The elbow end of our welding arm is a fork with two open cheeks, and both need closing. That makes 3,000 covers a year for 1,500 arms.

Origin: the elbow's axis, in the plane of the cheek's milled rim. x runs along the cheek toward the elbow, z outward. Each rim is a long oval: 62 mm radii about (0, 0) and (-168.6, 0), joined by straight sides. It has M4 holes, tapped 9 mm deep, at x -5 and -155, y ±55.

One cheek holds a belt drive, with pulleys about (0, 0) and (-172, -9) and parts up to z 16.2. In the other, a braided harness about 10 mm thick lies loose and can rub against the cover as the elbow turns.

There is no working load. Expect knocks in transport, and covers taken off by hire technicians.

Rim and holes are symmetrical about the long axis, so one shape fits both cheeks. A single mould makes all 3,000, and a technician carries one spare.

The belt side sets the height. With a 2.5 mm skin, 20 mm outside gives 17.5 mm inside, 1.3 mm above the drive. The harness side gets the same room, which is more than it needs.

ABS takes knocks and moulds cleanly at this wall. The sides have 2° of draft. Between the round screw posts the inside is smooth, with no ribs and a 6.5 mm radius where wall meets roof, so the harness finds no edge to chafe on.

Four posts reach down to the rim. Each has a 4.5 mm hole through a 2.5 mm floor, and an 8.2 mm well above it for an M4 cap head. The heads lie below the surface and clamp plastic straight onto metal.

The part in FreeCAD (millimetres):

```python
"""Upper arm cover."""

import math
import FreeCAD as App
import Part
from FreeCAD import Vector

UPPER_ARM_LENGTH = 420
J3_AT = (UPPER_ARM_LENGTH, 0)
COVER_DRAFT = 2
CLEARANCE = {2: 2.4, 3: 3.4, 4: 4.5, 5: 5.5, 6: 6.6, 8: 9}
CAP_HEAD = {2: (3.8, 1.5), 3: (5.5, 2.5), 4: (7, 3), 5: (8.5, 4), 6: (10, 5), 8: (13, 6)}  # ISO 4762: across, key
ARM_CHEEK, ARM_BULGE = 62, (252, -14)


def slope(degrees):
    return math.tan(math.radians(degrees))


def outline(length, r, z):
    """Two half circles, anticlockwise, joined by their tangents; the right one is about the origin."""
    a, b = Vector(0, -r, z), Vector(0, r, z)
    c, d = Vector(-length, r, z), Vector(-length, -r, z)
    return Part.Wire([
        Part.Arc(a, Vector(r, 0, z), b).toShape(),
        Part.LineSegment(b, c).toShape(),
        Part.Arc(c, Vector(-length - r, 0, z), d).toShape(),
        Part.LineSegment(d, a).toShape(),
    ])


def drafted(length, r, height, draft):
    """An outline that has its size at 0, and narrows away from there."""
    return Part.makeLoft([outline(length, r - z * slope(draft), z) for z in (0, height)], True, True)


def round_top(shape, height, radius):
    edges = [e for e in shape.Edges if abs(e.BoundBox.ZMin - height) < 1e-3 and abs(e.BoundBox.ZMax - height) < 1e-3]
    return shape.makeFillet(radius, edges)


ARM_COVER_SCREWS = [(x, s * (ARM_CHEEK - 7)) for x in (-5, -155) for s in (-1, 1)]
length = math.dist(ARM_BULGE, J3_AT)
high = 20
edge = 9
skin = 2.5
screws = ARM_COVER_SCREWS
m = 4

well = CAP_HEAD[m][0] + 1.2
post = well + 1.6 * skin

room = round_top(drafted(length, ARM_CHEEK - skin, high - skin, COVER_DRAFT), high - skin, edge - skin)
for x, y in screws:
    boss = Part.makeCone(post / 2, (post + 1) / 2, high, Vector(x, y, 0))
    # the seam faces the outer wall, so the boss keeps one whole face
    boss.rotate(Vector(x, y, 0), Vector(0, 0, 1), math.copysign(90, y))
    room = room.cut(boss)

shell = round_top(drafted(length, ARM_CHEEK, high, COVER_DRAFT), high, edge)
shell = shell.cut(room)
for x, y in screws:
    shell = shell.cut(Part.makeCylinder(CLEARANCE[m] / 2, high, Vector(x, y, 0)))
    shell = shell.cut(Part.makeCone(well / 2, (well + 0.6) / 2, high - skin, Vector(x, y, skin)))

result = shell.removeSplitter()
Part.show(result)
```
